A robot's wrist tilts between the two cheeks of a fork. A reducer carries one side; this part is the pivot on the other.

Distances from the wrist's centre along the tilt axis:
- Tilting body, cast aluminium: a 65.04 mm bore from 33 to 53 mm, with four M4 threads on a 56 mm circle at its floor.
- Shaft seal 65 × 80 × 8 mm, at 58 to 66 mm, already in the fork.
- Support bearing 65 × 85 × 10 mm, at about 67 to 77 mm. It slides into the fork together with the pivot and stays clear of the fork's shoulder at 67 mm, because the reducer alone locates the wrist.
- A drive shaft turns inside the pivot, in two bearings of 20 × 47 × 14 mm between 36 and 79.5 mm. A 0.5 mm shim lies before the inner one and another behind the outer one, under a 2 mm retaining ring on the pivot's end. The ring has four holes for M4 on a 56 mm circle.
- The pivot goes in from outside, once the body stands between the cheeks.
- Radial load: 3 kN. Swing: ±125°.
- Quantity: 60 a year.

Everything outside runs on 65 mm and everything inside on 47 mm, so the part is a sleeve with a 9 mm wall. I turn it from C45, because a seal's lip and a bearing need a hard-wearing ground surface that the aluminium body can't give. As turned, C45 misses that too: it has about 200 HB, and a seal's track should have 45 HRC. So the 65 mm diameter is induction hardened to at least 45 HRC from 56 to 67 mm, about 1 mm deep, before the four screw holes are drilled and before it is ground. With the holes already there, the 2.25 mm of steel over them could overheat and crack.

One diameter serves the body's bore, the seal and the bearing, and it is ground in one plunge. The first 4 mm taper by 1.2 mm on the radius, so the sleeve opens the seal's lip instead of folding it. At the outer end a 70 mm collar backs the support bearing, which is pressed on at the bench. The collar starts at 77.3 mm, so the bearing stops 0.3 mm short of the fork's shoulder.

Inside, the 47 mm bore ends at a lip that leaves a 44 mm hole. The shim and the inner bearing rest against it.

Four 4.5 mm holes run the whole 47 mm length, in the middle of the wall with 2.25 mm of steel on each side behind the taper. Long M4 screws through them hold the retaining ring and the sleeve to the body.

The model, in build123d:

```python
"""Trunnion."""

import math
from collections import namedtuple
from build123d import *

X, Y, Z = Vector(1, 0, 0), Vector(0, 1, 0), Vector(0, 0, 1)
DOWN = (Align.CENTER, Align.CENTER, Align.MAX)
CUT = Mode.SUBTRACT
CLEAR = {3: 3.4, 4: 4.5, 5: 5.5, 6: 6.6, 8: 9, 10: 11, 12: 13.5, 16: 17.5, 20: 22}
SHIM_T = 0.5
END_PLAY = 0.05
BEARING = {"6204": (20, 47, 14), "6305": (25, 62, 17), "6201": (12, 32, 10), "6901": (12, 24, 6), "6805": (25, 37, 7), "6813": (65, 85, 10)}
SEAT = 0.005
CORNERS = (45, 135, 225, 315)
CHEEK_FLOOR = 80
Mitre = namedtuple("Mitre", "name teeth bore toe back hub bearing lip retainer hole pcd")
T_GEARS = Mitre("Mitre gear", 20, 12, 14, 36, 27, "6204", 44, 64, 42, 56)
TRUNNION_Y = 33
SUPPORT_Y = 67


def facing(at, way, x_dir=None):
    """The plane at a point whose normal is way."""
    return Plane(at, x_dir or (Y if abs(way.X) > 0.9 else X), way)


def ring(centre, axis, pcd, angles):
    """Points on a pitch circle; angles may be a count."""
    u, v = (Y, Z) if abs(axis.X) > 0.9 else (X, Z) if abs(axis.Y) > 0.9 else (X, Y)
    if isinstance(angles, int):
        angles = [(i + 0.5) * 360 / angles for i in range(angles)]
    return [Vector(centre) + (u * math.cos(math.radians(a)) + v * math.sin(math.radians(a))) * pcd / 2 for a in angles]


def corners(points):
    """Each corner (u, v, size) as its start, middle and end. A size above 0 rounds it, one below 0 chamfers it."""
    found = []
    for before, (u, v, *size), after in zip([points[-1], *points], points, [*points[1:], points[0]]):
        at, size = Vector(u, v), size[0] if size else 0
        a, b = (Vector(*before[:2]) - at).normalized(), (Vector(*after[:2]) - at).normalized()
        half = math.radians(a.get_angle(b)) / 2
        reach = size / math.tan(half) if size > 0 else -size
        middle = at + (a + b).normalized() * size * (1 / math.sin(half) - 1) if size > 0 else None
        found.append((at + a * reach, middle, at + b * reach))
    return found


def outline(plane, points):
    """A sketch through corners."""
    bends = corners(points)
    with BuildSketch() as sketch:
        with BuildLine():
            for (start, middle, end), (following, _, _) in zip(bends, [*bends[1:], bends[0]]):
                if middle is not None:
                    ThreePointArc(start, middle, end)
                elif (end - start).length > 1e-6:
                    Line(start, end)
                if (following - end).length > 1e-6:
                    Line(end, following)
        make_face()
    return plane * sketch.sketch


def turned(points, plane=Plane.XY, mode=Mode.ADD):
    """Revolves (radius, height) corners about a plane's normal."""
    revolve(outline(Plane(plane.origin, plane.x_dir, -plane.y_dir), points), Axis(plane.origin, plane.z_dir), mode=mode)


def spots(at, way):
    return Locations(*[facing(p, way).location for p in (at if isinstance(at, list) else [at])])


Bore = namedtuple("Bore", "points way d depth above lead kind")
BORES = []  # a record of each bore; nothing here reads it


def bore(at, way, d, depth, above=0, lead=0, kind="plain"):
    """A bore into the face whose outward normal is way. above: stock over that face; lead: chamfer at its mouth."""
    BORES.append(Bore(at if isinstance(at, list) else [at], way, d, depth, above, lead, kind))
    with spots(at, way):
        with Locations((0, 0, above)):
            Cylinder(d / 2, depth + above, align=DOWN, mode=CUT)
        if lead:
            Cone(d / 2, d / 2 + lead, lead, align=DOWN, mode=CUT)


def mitre_lip(mitre):
    """A shim lies on each side of a mitre gear's bearings: the outer sets the mesh, the inner the end play."""
    return mitre.back - SHIM_T - END_PLAY


TRUNNION_COLLAR = SUPPORT_Y + BEARING["6813"][2] + 0.3
TRUNNION_R = BEARING["6813"][0] / 2 + SEAT
# The seal's track, from 56 to 67, is induction hardened to at least 45 HRC, about 1 deep, before the holes are drilled and the diameter is ground.
TRUNNION = [(T_GEARS.lip / 2, TRUNNION_Y), (TRUNNION_R - 1.2, TRUNNION_Y), (TRUNNION_R, TRUNNION_Y + 4), (TRUNNION_R, TRUNNION_COLLAR),  # tapered to open the seal
            (35, TRUNNION_COLLAR), (35, CHEEK_FLOOR, -0.5), (BEARING[T_GEARS.bearing][1] / 2, CHEEK_FLOOR, -0.5),
            (BEARING[T_GEARS.bearing][1] / 2, mitre_lip(T_GEARS)), (T_GEARS.lip / 2, mitre_lip(T_GEARS))]

with BuildPart() as trunnion:
    turned(TRUNNION)
    bore(ring(Z * CHEEK_FLOOR, Z, T_GEARS.pcd, CORNERS), Z, CLEAR[4], CHEEK_FLOOR - TRUNNION_Y)

result = trunnion.part
```
